A pleated filter sits in the open foot of a case inside a vacuum's dust bin. Your part carries a fine mesh, 102 × 42 × 0.3 mm, under the filter and keeps both in place. Owners change the filter, without tools.

Datum: the centre of the filter, with z 0 at the case's foot and up into the case.

- Filter: 102 × 42 mm, 10 mm high.
- Case outside: x ±52.9, y −22.6 to +22.9.
- Each flank has a ledge in the middle, 10 mm long, standing out 0.75 mm, with its upper face at z 11.95. Guide ribs stand 10.4 mm apart beside it.
- The bin's lid is at z 21.9, its side walls at x ±70.

Air flows upward and presses the filter into the case with up to 9 N. The part itself carries only the filter's 8 g, dust and shaking. 60,000 a year.

Suction holds the filter up, so this frame works only against weight and shaking and can be light and open. It is a 1.6 mm ABS plate with four windows of 48 × 18 mm, parted by 2 mm bars. That leaves about 3,450 mm² for air and still supports the mesh in the middle. The mesh is welded on.

Two clips, 10 mm wide and 1.3 mm thick, rise along the flanks between the guide ribs. Their square barbs sit over the ledges with about 0.7 mm of bite, so shaking cannot cam them off. To pass the ledge a clip bends by that much over 12 mm: on a firm root the strain is 1.5 × 1.3 × 0.7 / 12² = 0.9%, which ABS takes repeatedly. Each clip runs on 4 mm beyond its barb as a tab for a finger.

A slot through the plate beneath each barb lets the mould reach its underside, so the tool needs no slides.

To make the root firm, the plate runs on 3 mm outside both clips, to x ±58.2, along its whole length. The slot is as wide as the clip, so on a plate that ended flush with the clip's outer face, each clip would stand on a strip 1.3 mm wide and 1.6 mm thick, held only at its two ends. Bending a firmly held clip by 0.7 mm takes about 5 N, or 59 N mm at the root, but the ends of such a strip yield in torsion at about 27 N mm together; they would twist instead, and might crack after some filter changes. With the 3 mm more, the ends carry about 128 N mm, and the side walls are still 11.8 mm away.

The part in FreeCAD (millimetres):

```python
"""Mesh frame. It clips under the filter case, and keeps the mesh and the pleated element in it.

The filter's centre lies at y = 70.6 here, and the case's foot at z = 38.1.
"""

import math
import FreeCAD as App
import Part
from FreeCAD import Vector

THIN = 1.6
FINE = 0.6
SIDES = (1, -1)
CLIP_W, CLIP_L, CLIP_T, CLIP_BARB, CLIP_TAB = 10, 12, 1.3, 0.8, 4  # each clip: width, height up to its barb, thickness, barb, and the tab beyond
FILTER = (102, 42, 10)
FILTER_Y = 70.6
FILTER_Z = 38.4
MESH_T = 0.3
CASE_X = 52.9
CASE_Y = (FILTER_Y - 22.6, FILTER_Y + 22.9)
CASE_Z = FILTER_Z - MESH_T
FRAME_X = CASE_X + 1
FRAME_RIM = 3  # the plate runs on so far outside the clips, or their roots would twist
FRAME_Z = CASE_Z - THIN


def taper(height, angle=FINE):
    return height * math.tan(math.radians(angle))


def rounded_box(x0, x1, y0, y1, z0, z1, r):
    """A box with its upright edges rounded."""
    box = Part.makeBox(x1 - x0, y1 - y0, z1 - z0, Vector(x0, y0, z0))
    upright = [e for e in box.Edges if e.BoundBox.ZLength > (z1 - z0) / 2]
    return box.makeFillet(r, upright)


def extruded(points, direction):
    return Part.Face(Part.makePolygon(points + points[:1])).extrude(direction)


def clip():
    """It stands on z = 0 with its inner face on x = 0. Its square barb points to -x, and a finger lifts it by the tab beyond."""
    lean, end = taper(CLIP_L), CLIP_L + CLIP_TAB
    section = [(0, 0), (CLIP_T, 0), (CLIP_T - taper(end), end), (0.1, end), (-lean - CLIP_BARB, CLIP_L + 0.5), (-lean - CLIP_BARB, CLIP_L), (-lean, CLIP_L)]
    body = extruded([Vector(x, -CLIP_W, z) for x, z in section], Vector(0, 2 * CLIP_W, 0))
    foot, top = CLIP_W / 2, CLIP_W / 2 - taper(end)
    width = extruded([Vector(-3, -foot, 0), Vector(-3, foot, 0), Vector(-3, top, end), Vector(-3, -top, end)], Vector(6, 0, 0))
    return body.common(width)


def clip_room(plate):
    """The slot through the plate to what lies under a clip's barb."""
    return Part.makeBox(1.4, CLIP_W, plate, Vector(-1.4, -CLIP_W / 2, -plate))


def at_side(shape, s):
    """Moves a shape from the clip's own frame to its place on side s."""
    turned = shape.rotated(Vector(0, 0, 0), Vector(0, 0, 1), 0 if s > 0 else 180)
    return turned.translated(Vector(s * FRAME_X, FILTER_Y, CASE_Z))


long, wide, _ = FILTER
edge_x = FRAME_X + CLIP_T + FRAME_RIM
frame = rounded_box(-edge_x, edge_x, CASE_Y[0], CASE_Y[1], FRAME_Z, CASE_Z, 1)

pocket_x, pocket_y = long / 2 - 3, wide / 2 - 3
for i in SIDES:
    for j in SIDES:
        x = i * (long / 2 - 1) / 2
        y = FILTER_Y + j * (wide / 2 - 1) / 2
        frame = frame.cut(rounded_box(x - pocket_x / 2, x + pocket_x / 2, y - pocket_y / 2, y + pocket_y / 2, FRAME_Z, CASE_Z, 1))

for s in SIDES:
    frame = frame.cut(at_side(clip_room(THIN), s))
frame = frame.multiFuse([at_side(clip(), s) for s in SIDES])

result = frame.removeSplitter()
Part.show(result)
```
